- Winds the cord that closes a digit of a small bench hand.
- Datum: the end face of the motor's sleeve, on the axis; plus is outwards.
- Motor shaft: 1.5 mm with a flat 0.55 mm from the axis, ending at -2.7. The motor's face is at -6.2.
- The sleeve offers a bearing bore of 4.4 mm from -6.2 to 0. At -4.6 it widens to 6 mm over 2.15 mm, with a 1.8 mm port from outside.
- An outer bearing of 2 mm bore lies from 4.6 to 5.4.
- The cord is 0.3 mm thick, leaves at 3.5, and has to be wound by up to 21 mm.
- The motor gives 0.03 N m; the cord needs at least 25 N. About 85 rpm.
- The shaft may carry torque only.
- Yearly need: 15.

The pull sets the core: 0.03 N m for 25 N allows a radius of 1.2 mm. I take a 1.8 mm core, which with half the cord's thickness gives 1.05 mm and 29 N. Winding 21 mm then takes 3.2 turns, and a groove 1.2 mm wide holds four side by side.

So that the motor's shaft carries no side load, the drum has bearings on both sides of the groove. A 4.36 mm journal runs in the sleeve, and a 1.96 mm stub in the outer bearing.

All of this is round and thin, so it is turned from 303 stainless, with journal and stub in one chucking to keep them in line. The bore is 1.55 mm and 3.6 mm deep, and an M1.6 set screw at the port bears on the shaft's flat. The cord is tied through a 0.5 mm cross hole in the core, whose edges are rounded by tumbling. A 3.6 mm flange keeps the cord off the outer bearing.

The model, in build123d:

```python
"""Drum."""

from build123d import *

THREAD = 1.6
BREAK = 0.2
PLAY = 0.04  # of a running fit
NOSE_L = 6.2
CHEEK_T = 0.8
HUB_GAP, HUB_D, HUB_L = 0.2, 4.4, 2.7
HUB_BORE, HUB_BORE_L, HUB_SCREW_Y, HUB_TAP = 1.55, 3.6, -4.6, 2.4
DRUM_NECK, DRUM_NECK_L, DRUM_CORE, DRUM_GROOVE, DRUM_FLANGE_D, DRUM_FLANGE_T = 3, 1.1, 1.8, 1.2, 3.6, 0.4
DRUM_EYE, DRUM_EYE_Y, DRUM_STUB, DRUM_PLAY = 0.5, 3.75, 2, 0.1
HUB_END, DRUM_Y = HUB_GAP - NOSE_L, HUB_GAP + HUB_L + DRUM_GROOVE / 2
CHEEK_Y = DRUM_Y + DRUM_GROOVE / 2 + DRUM_FLANGE_T + DRUM_PLAY
DRUM_END = CHEEK_Y + CHEEK_T
UP = (Align.CENTER, Align.CENTER, Align.MIN)
ALONG_X = (0, 90, 0)  # turns +z to +x


def profile(*points):
    with BuildSketch() as sketch:
        Polygon(*points, align=None)
    return sketch.sketch


def hub(end):
    """A journal that runs in the sleeve's nose, bored for the shaft and tapped for a set screw."""
    r, bore = (HUB_D - PLAY) / 2, HUB_BORE / 2
    with BuildPart() as journal:
        revolve(profile((bore + BREAK, HUB_END), (r, HUB_END), (r, end), (0, end), (0, HUB_END + HUB_BORE_L), (bore, HUB_END + HUB_BORE_L), (bore, HUB_END + BREAK)), Axis.Y)
        with Locations((r - HUB_TAP, HUB_SCREW_Y, 0)):
            Cylinder(THREAD / 2, HUB_D, rotation=ALONG_X, align=UP, mode=Mode.SUBTRACT)
    return journal.part


r, neck, core, flange, stub = (HUB_D - PLAY) / 2, DRUM_NECK / 2, DRUM_CORE / 2, DRUM_FLANGE_D / 2, (DRUM_STUB - PLAY) / 2
collar, near, far, back = HUB_GAP + DRUM_NECK_L, DRUM_Y - DRUM_GROOVE / 2, DRUM_Y + DRUM_GROOVE / 2, CHEEK_Y - DRUM_PLAY
with BuildPart() as drum:
    add(hub(HUB_GAP))
    revolve(profile(
        (0, HUB_GAP), (neck, HUB_GAP), (neck, collar), (r, collar), (r, near), (core, near), (core, far), (flange, far), (flange, back),
        (stub, back), (stub, DRUM_END - BREAK / 2), (stub - BREAK / 2, DRUM_END), (0, DRUM_END)), Axis.Y)
    with Locations((0, DRUM_EYE_Y, 0)):
        Cylinder(DRUM_EYE / 2, HUB_D, mode=Mode.SUBTRACT)  # the cord is tied through it

result = drum.part
```
